Four of these brackets stand out from the girders of a 6.5 t rail cart, 240 a year in all. Each stiffens the girder where the wheel bay begins, carries the side skirt, and serves as a lifting point.

Take the corner where the deck's underside meets the girder's outer face as zero. The girder face runs down 513 mm to a flange that sticks out 70. The skirt's inner face is 233 out and 175 deep. Two ribs, 70 wide, end on the bracket's face between 390 and 502 down.

A shackle pin of up to 45 mm must go in below the skirt's edge. Two of the four points may carry the whole cart, so count on 32 kN each. A 15 mm thick ring of 90 mm diameter will back the eye. A 20 mm conduit passes through the two brackets on the cart's left, centred 70 out and 83 down; all four are made alike.

Five straight edges join what the brief lists: the full 513 mm on the girder, 70 on the flange, 175 on the skirt, 233 under the deck, and one slope from flange to skirt. The slope leaves the ribs fully backed.

The eye is 50 mm in diameter, 133 out and 208 down. Its upper edge is then 8 mm below the skirt, so the shackle can get in. There are 76 mm from its centre to the sloping edge, which leaves room for the 90 mm ring. With plate and ring together 30 mm thick, a 45 mm pin presses on the hole with 32,000 / (45 x 30) = 24 MPa. The deck covers the eye, so the sling comes out under the skirt and turns up past the deck's edge, 255 out. At the girder weld the bending stress is then 32,000 x 255 / (15 x 513² / 6) = 12 MPa. The sling bears on the skirt's square lower edge, and on the deck's edge, which stands 10 mm further out. Either can cut it: every lift needs edge protectors at both.

So 15 mm of S235 is enough. The plate is laser-cut with both holes in it. The conduit's hole is 21 mm and set half a millimetre high, so that the tube rests on its bottom.

CAD program (CadQuery, mm):

```python
"""Gusset."""

import cadquery as cq

RAIL_Z = 20  # the P38 rails of the site stand this far above the floor
WIDTH = 2200
HEIGHT = 650
DECK_T = 12
UNDER_Z = RAIL_Z + HEIGHT - DECK_T
PLATE_T = 15
SKIRT_H, SKIRT_T, OVERHANG = 175, 12, 10
SKIRT_X = WIDTH / 2 - OVERHANG - SKIRT_T
WHEEL_X = 755
BOX_W = 180
FOOT_W = 320
WEB_Z0 = RAIL_Z + 125
WEB_OUT_X = WHEEL_X + BOX_W / 2
LIFT_X = 978
LIFT_Z = RAIL_Z + 430
LIFT_D = 50
PORT_Z = 575
CONDUIT_D = 20
CONDUIT_X = 915


def outrigger_outline(foot_z):
    reach, foot = SKIRT_X - WEB_OUT_X, (FOOT_W - BOX_W) / 2
    return cq.Workplane("XY").polyline(
        [(0, 0), (0, foot_z - UNDER_Z), (foot, foot_z - UNDER_Z), (reach, -SKIRT_H), (reach, 0)]
    ).close()


gusset = (
    outrigger_outline(WEB_Z0)
    .moveTo(LIFT_X - WEB_OUT_X, LIFT_Z - UNDER_Z)
    .circle(LIFT_D / 2)
    # The conduit lies on the bottom of its hole
    .moveTo(CONDUIT_X - WEB_OUT_X, PORT_Z + 0.5 - UNDER_Z)
    .circle((CONDUIT_D + 1) / 2)
    .extrude(PLATE_T / 2, both=True)
)

result = gusset
```
